A wheeled cradle for a heavy underwater vehicle rides on leaf springs. This part lies across the cradle and ties a left and a right castor together beneath their springs.

1. Spring centres are 880 mm apart. Each spring is 55.6 mm wide, lies flat on top of the part, and is located by a bolt head 11.7 mm across that stands 8 mm down from it.
2. A castor plate, 132 mm across the cradle, bears on the underside directly below each spring.
3. U-bolts clamp spring, part and plate together. Their 10 mm legs stand 94 mm apart along the cradle, and leave up to 42 mm of height for the part. Each spring has four legs, each tightened to 8 kN.
4. The ends must not pass the castor plates' outer edges, 1,012 mm apart.
5. Each castor carries 2.3 kN standing, on a wheel that stands 160 mm off its swivel.
6. It works outdoors on salty quays.
7. Twenty are needed a year.

Spring and castor are clamped to opposite faces of the part, so it is mainly a spacer and a tie. Standard slotted profile, 80 × 40 mm in 6063-T6, does this with two saw cuts and two holes, and needs no paint against salt.

Laid flat, its 80 mm width passes between U-bolt legs that leave 84 mm, with 2 mm on each side. Its 40 mm height is within the 42 mm that the bolts can span. Under a spring, the face left beside the slots is about 60 × 55.6 mm, so 2.3 kN presses with only 0.7 MPa. The four U-bolt legs press harder, with 4 × 8 kN = 32 kN, or 9.6 MPa. If the two 3.5 mm walls between the slots bore all of that, they would see 82 MPa, under half of the alloy's proof stress of 170 MPa. The wheel's offset adds 2.3 kN × 160 mm = 368 N·m of tipping, or some 8 MPa at the bar's edges while the wheel stands along the cradle. Swivelled across it, the wheel bends the bar instead. This is worst when the cradle is pushed sideways and both wheels trail to the same side, 280 and 600 mm from its middle: the nearer one then takes 4.6 kN × 600 / 880 = 3.14 kN, and its 502 N·m give up to about 46 MPa at a bolt head's hole.

The length is 960 mm, which carries the bar 12 mm past each spring's outer edge. Two 12 mm holes, 40 mm from the ends, take the springs' bolt heads. They lie on the centre line, between the slots of the wide face, and go right through.

The part in FreeCAD (millimetres):

```python
"""Axle bar. z runs across the cradle from one end of the bar, x along the cradle, and y up."""

import FreeCAD as App
import Part
from FreeCAD import Vector

BAR, SLOT_AT = 80, 20  # 40-series profile: two slots in an 80 mm face and one in a 40 mm face, for M8 T-nuts
SLOT = [(4.1, 0), (4.1, 4), (9.5, 4), (9.5, 7), (4.5, 12.5)]  # half width, depth
CORE_BORE = 10.2
CRADLE_W = 960
BEAM_X = (CRADLE_W - BAR) / 2
CENTRE_BOLT = 12

SIDES = (-1, 1)
AXLE_HOLES = [Vector(0, BAR / 4, CRADLE_W / 2 + s * BEAM_X) for s in SIDES]


def slotted_outline(across, high):
    """Outline of a slotted profile, counter-clockwise."""
    points = []
    for quarter, (along, out) in enumerate(((across, high), (high, across)) * 2):
        side = [(-along / 2 + 2, -out / 2)]
        for middle in (-SLOT_AT, SLOT_AT) if along == BAR else (0,):
            side += [(middle - w, deep - out / 2) for w, deep in SLOT] + [(middle + w, deep - out / 2) for w, deep in SLOT[::-1]]
        points += quartered(side + [(along / 2 - 2, -out / 2)], quarter)
    return points


def quartered(points, quarters):
    for _ in range(quarters):
        points = [(-y, x) for x, y in points]
    return points


def prism(points, height):
    corners = [Vector(x, y, 0) for x, y in points]
    return Part.Face(Part.makePolygon(corners + corners[:1])).extrude(Vector(0, 0, height))


length = CRADLE_W
d = CENTRE_BOLT

void = [(11, -4), (11, 4), (7, 12), (7, 15), (-7, 15), (-7, 12), (-11, 4), (-11, -4), (-7, -12), (-7, -15), (7, -15), (7, -12)]
cores = [Vector(-SLOT_AT, 0, 0), Vector(SLOT_AT, 0, 0)]

bar = prism(slotted_outline(BAR, BAR / 2), length)
bar = bar.cut(prism(void, length))
for core in cores:
    bar = bar.cut(Part.makeCylinder(CORE_BORE / 2, length, core))
for hole in AXLE_HOLES:
    bar = bar.cut(Part.makeCylinder(d / 2, BAR, hole, Vector(0, -1, 0)))

result = bar
Part.show(result)
```
